A flat lithium polymer cell in a soft foil pouch hangs under the metal plate of a small racing quadcopter, held up by a rubber band. This part lies between the two.

- Cell: 18 mm wide, 25 mm long, 6.5 mm thick, long edges rounded to 2 mm, centred under the plate.
- Four screw heads, 3.8 mm across and 0.6 mm high, stand out of the plate's underside 11.3 mm from the centre: front, rear, left and right. None may press into the pouch.
- The plate is a star, not a full sheet: four arms, 7 mm wide at the root, run out diagonally, and between them tongues 4.2 mm wide carry the screws. The gaps between arms and tongues are open.
- The band presses the cell up with 8 N.
- The cell must not slide in hard turns, and is swapped after every flight while this part stays on the craft.
- The craft lands on the cell, so keep the build low.
- Quantity: 2,000 a year.

The screw heads are the danger to the pouch. The left and right ones start 9.4 mm from the centre, just outside the cell's 9 mm half width. The front and rear ones lie over its ends, so the pad has to bury those two.

Self-adhesive foam, die cut, does it: it sinks round the heads, stays on the plate and grips the foil. At 2 mm thick it leaves 1.4 mm of foam over a head before it is squeezed, and the pressure is low: of the 14 × 25 mm over the cell, four gaps in the plate take about 13 mm² each, and 8 N over the 300 mm² left is only 0.027 MPa.

The length is 27 mm, longer than the cell, because the heads reach 13.2 mm from the centre and a pad cut to the cell's length would end across them. The width is 14 mm, the flat part of the cell between its rounded edges. The pad's corners lie over the plate's gaps and stick to nothing there; rounded to 2 mm, they leave less to catch when the cell is swapped.

The model, in CadQuery:

```python
"""Cell pad. y runs fore and aft; z = 0 is the face on the cell, and the adhesive face at z = 2 goes on the plate's underside."""

import cadquery as cq

CELL_PAD_W, CELL_PAD_L, CELL_PAD_T, CELL_PAD_CORNER = 14, 27, 2, 2  # longer than the cell: it grips the pouch, and buries the front and rear stack screws' heads

pad = (
    cq.Workplane("XY")
    .rect(CELL_PAD_W, CELL_PAD_L)
    .extrude(CELL_PAD_T)
    .edges("|Z")
    .fillet(CELL_PAD_CORNER)
)

result = pad
```
